- Fixed half of the hand-operated fold in a cargo drone's arm.
- Datum: x outward from the aircraft's centre, y anticlockwise, z up, on the arm's axis.
- Inner tube: 40 mm, ends at x = 296; epoxy and two level M4 x 50 bolts at x = 257 and 284.
- Pivot: upright 8 mm shoulder screw, 40 mm long, at (307, -31). The moving half is 30 mm high over its bushes; a spring adds 660 N.
- Straight arm: a 35 mm tube from x = 312. The moving half fills y below 0.
- Lock sleeve: M45 x 3, x = 323 to 364, shared by both halves; its 20° mouth, 46.8 mm wide, stops at x = 318.6.
- Fold ends at 122° clockwise, 15 mm from the pin, under 50 N at 463 mm.
- Leads need a 30 mm passage.
- Lift: 118 N at x = 770.
- Outdoors; 4,000 a year.

Socket, fork, stop and half a thread in one piece, 4,000 times a year, call for moulding in PA6-GF30. The mould parts at mid-height with a slide from each end. Socket and tongue are then bored, and the pin holes reamed in line.

The tongue is a half ring on the side away from the pin, so the outer tube can swing out of it. Between socket and sleeve I let it carry the lift alone: 54 N m / 2,630 mm³ = 21 MPa in bending. At the thread's core it would be 33 MPa without the sleeve's help.

A collar behind the thread meets the sleeve's cone and is wedged onto the tube.

The lugs are 4.5 mm thick and end 2 mm short of the sleeve's mouth. The stop sees 50 N x 463/15 = 1.5 kN. The 5 mm web between the lugs ends in line with the pin, so it takes that push edgewise, at about 11 MPa. Flats 44 mm apart seat the bolts.

The part in build123d (millimetres):

```python
"""Inner hinge."""

import functools
import math
from build123d import *

DRAFT, CORE_DRAFT, LEAD_IN = 1, 0.6, 0.6
BOLT_HOLE = 4.2  # M4 bolts that carry shear
INNER_D = 40
OUTER_D = 35
INNER_TO = 296
SOCKET_PLAY, TONGUE_PLAY = 0.1, 0.1
SOCKET_FROM, SOCKET_TO, SOCKET_D, SOCKET_FLATS = 245, 300, 46.5, 44
CROSS_BOLT_X, BOLT_SEAT_W = (257, 284), 10
PIN_X, PIN_Y, PIN_D = 307, -31, 8
LUG_R, LUG_T, KNUCKLE_H = 9, 4.5, 28
BUSH_FLANGE = 1
FORK_Z = KNUCKLE_H / 2 + BUSH_FLANGE + 0.05
WEB_BACK, WEB_T, STOP_SLANT = PIN_X - 17.5, 5, 15  # the web's end is in line with the pin, and takes the heel's push edgewise
THREAD_D, THREAD_PITCH, THREAD_CREST, THREAD_ROOT = 45, 3, 44.6, 41.3  # M45 x 3
THREAD_FROM, THREAD_TO, FLANK_PLAY = 323, 364, 0.13
SPLIT_GAP, CABLE_BORE = 0.3, 30
RING_TO = 377
O_RING_CORD, O_RING_SQUEEZE = 2, 0.4  # its friction keeps the sleeve from working loose
SLEEVE_L = 63
SLEEVE_SHOULDER = 3
SLEEVE_HOME = RING_TO + O_RING_CORD + SLEEVE_SHOULDER - SLEEVE_L
SLEEVE_TIGHT = SLEEVE_HOME - O_RING_SQUEEZE
CONE_D, CONE_ANGLE, COLLAR_D = 46.8, 20, 46.4  # the sleeve's flared mouth finds the thread, and at last wedges the collars of both halves onto the tube
COLLAR_FROM, COLLAR_RAMP = 316.5, 1.5
UP = (Align.CENTER, Align.CENTER, Align.MIN)
DOWN = (Align.CENTER, Align.CENTER, Align.MAX)
SIDES = (-1, 1)


def tan(degrees):
    return math.tan(math.radians(degrees))


def polar(r, degrees, about=(0, 0)):
    return about[0] + r * math.cos(math.radians(degrees)), about[1] + r * math.sin(math.radians(degrees))


def both_sides(half):
    """A right half of an outline, closed by its mirror image."""
    return [*half, *[(-x, y) for x, y in reversed(half)]]


def post(d, z0, z1, draft=DRAFT, mode=Mode.ADD):
    """A round boss or cored hole, d across at z0, that narrows toward z1."""
    small = d / 2 - abs(z1 - z0) * tan(draft)
    with Locations((0, 0, min(z0, z1))):
        if not draft:
            return Cylinder(d / 2, abs(z1 - z0), align=UP, mode=mode)
        return Cone(*((d / 2, small) if z1 > z0 else (small, d / 2)), abs(z1 - z0), align=UP, mode=mode)


def barrel(d, x0, x1, mode=Mode.ADD):
    """A cylinder along x."""
    with Locations(Plane.YZ.offset(x0)):
        return Cylinder(d / 2, x1 - x0, align=UP, mode=mode)


def mouth(d, lead=LEAD_IN):
    """The lead-in of a bore that opens toward +z at z = 0."""
    return Cone(d / 2 - 1, d / 2 + lead, lead + 1, align=DOWN, mode=Mode.SUBTRACT)


def turned(*points):
    """A solid turned about z from (radius, z) points."""
    with BuildPart() as part:
        with BuildSketch(Plane.XZ):
            Polygon(*points, align=None)
        revolve(axis=Axis.Z)
    return part.part


def rounded(points, radius, plane=Plane.XY):
    with BuildSketch(plane) as sketch:
        Polygon(*points, align=None)
        if radius:
            fillet(sketch.vertices(), radius)
    return sketch.sketch


def drawn_both_ways(outline, height, draft=DRAFT):
    """A prism that narrows both ways from z = 0."""
    with BuildPart() as prism:
        for way in SIDES:
            extrude(outline, height, dir=(0, 0, way), taper=draft)
    return prism.part


CROSS_BOLTS = [Plane.XZ.location * Pos(x, 0) for x in CROSS_BOLT_X]


def half_thread(side):
    """One side's share of the M45 x 3 thread, right-handed, along x."""
    depth, sunk = (THREAD_CREST - THREAD_ROOT) / 2, 0.2
    crest = THREAD_PITCH / 16 + (THREAD_D - THREAD_CREST) / 2 * tan(30) - FLANK_PLAY
    foot = crest + (depth + sunk) * tan(30)
    with BuildPart() as ridge:
        path = Edge.make_helix(THREAD_PITCH, THREAD_PITCH * 200 / 360, THREAD_ROOT / 2)
        with BuildSketch(Plane.XZ):
            Polygon((THREAD_ROOT / 2 - sunk, -foot), (THREAD_CREST / 2, -crest), (THREAD_CREST / 2, crest), (THREAD_ROOT / 2 - sunk, foot), align=None)
        sweep(path=path, is_frenet=True)
    start = -100 if side > 0 else 80
    first = THREAD_FROM + 1.4 + (side < 0) * THREAD_PITCH / 2
    turns = int((THREAD_TO - first - 3.2) / THREAD_PITCH) + 1
    return [Plane.YZ.offset(first + k * THREAD_PITCH).location * Rot(0, 0, start) * ridge.part for k in range(turns)]


def cone_depth(d):
    """How far inside the sleeve's mouth its cone has the diameter d."""
    return (CONE_D - d) / 2 / tan(CONE_ANGLE)


def thread_core(x0, x1, lead_in):
    """The round that both halves are cut from: a plain length, the collar with its cone, and the core of the thread."""
    crest, collar, core = THREAD_CREST / 2, COLLAR_D / 2, THREAD_ROOT / 2
    cone_from, cone_to = (SLEEVE_TIGHT + cone_depth(d) for d in (COLLAR_D, THREAD_CREST))
    with BuildPart() as body:
        with Locations(Plane.YZ):
            add(turned((0, x0), (crest, x0), (crest, COLLAR_FROM), (collar, COLLAR_FROM + COLLAR_RAMP), (collar, cone_from), (crest, cone_to), (core, THREAD_FROM), (core, x1 - lead_in), (core - lead_in, x1), (0, x1)))
    return body.part


WEB_X, FORK_Y, FORK_ROOT_Y = WEB_BACK + WEB_T, PIN_Y - LUG_R - 0.5, -11
SOCKET_MOUTH = Plane.YZ.offset(SOCKET_FROM).location * Rot(180, 0, 0)


def drafted_end(x0, x1):
    """All between two faces across the arm, which lean inward from the parting."""
    return drawn_both_ways(rounded([(x0, -50), (x1, -50), (x1, 50), (x0, 50)], 0), 30)


def fork_gap(x1):
    """Between the fork's lugs; it widens toward the arm's tip."""
    stop = [(x, PIN_Y - (PIN_X - x) * tan(STOP_SLANT)) for x in (WEB_BACK - 1, WEB_X)]
    with BuildPart() as gap:
        extrude(rounded([(WEB_BACK - 1, FORK_Y - 2), *stop, (WEB_X, FORK_ROOT_Y + 3), (x1, FORK_ROOT_Y + 3), (x1, FORK_Y - 2)], 0), 2 * FORK_Z, both=True)
        extrude(rounded(both_sides([(FORK_Z + (x - PIN_X) * tan(CORE_DRAFT), x) for x in (SOCKET_FROM, x1)]), 0, Plane.ZX), 50, both=True, mode=Mode.INTERSECT)
    return gap.part


@functools.cache
def inner_hinge_body():
    r = SOCKET_D / 2
    with BuildPart() as tongue:
        add(thread_core(SOCKET_TO - 1, THREAD_TO, LEAD_IN))
        add(half_thread(1))
        split(bisect_by=Plane.XZ.offset(-SPLIT_GAP), keep=Keep.BOTTOM)
    with BuildSketch() as lug:
        Polygon((WEB_BACK, FORK_ROOT_Y), (WEB_BACK, FORK_Y + 3), (WEB_BACK + 3, FORK_Y), (PIN_X, FORK_Y), polar(LUG_R, 45, (PIN_X, PIN_Y)), (SOCKET_TO + 1, FORK_ROOT_Y), align=None)
        with Locations((PIN_X, PIN_Y)):
            Circle(LUG_R + 0.5)
    with BuildPart() as fork:
        add(drawn_both_ways(lug.sketch, FORK_Z + LUG_T))
        add(fork_gap(THREAD_FROM), mode=Mode.SUBTRACT)
    with BuildPart() as hinge:
        with Locations(Plane.YZ):
            add(turned((0, SOCKET_FROM), (r - 1, SOCKET_FROM), (r, SOCKET_FROM + 1), (r, SOCKET_TO - 10), (r - 0.2, SOCKET_TO + 1), (0, SOCKET_TO + 1)))
        add(drafted_end(0, SOCKET_TO + 0.4), mode=Mode.INTERSECT)
        with BuildSketch() as seats:
            with Locations(*[(x, side * (SOCKET_FLATS / 2 + 2)) for x in CROSS_BOLT_X for side in SIDES]):
                Rectangle(BOLT_SEAT_W, 4)
        for seat in seats.faces():
            add(drawn_both_ways(seat, 10, -CORE_DRAFT), mode=Mode.SUBTRACT)
        add([tongue.part, fork.part])
        with Locations(Plane.YZ):
            post(CABLE_BORE + 1.5, SOCKET_TO + 1, INNER_TO - 1, 8, Mode.SUBTRACT)
        with Locations(SOCKET_MOUTH):
            mouth(INNER_D + SOCKET_PLAY)
    return hinge.part


with BuildPart() as hinge:
    add(inner_hinge_body())
    barrel(INNER_D + SOCKET_PLAY, SOCKET_FROM, INNER_TO, Mode.SUBTRACT)
    barrel(OUTER_D + TONGUE_PLAY, SOCKET_TO, THREAD_TO, Mode.SUBTRACT)
    with Locations(*CROSS_BOLTS):
        Hole(BOLT_HOLE / 2)
    with Locations((PIN_X, PIN_Y)):
        Hole(PIN_D / 2)

result = hinge.part
```
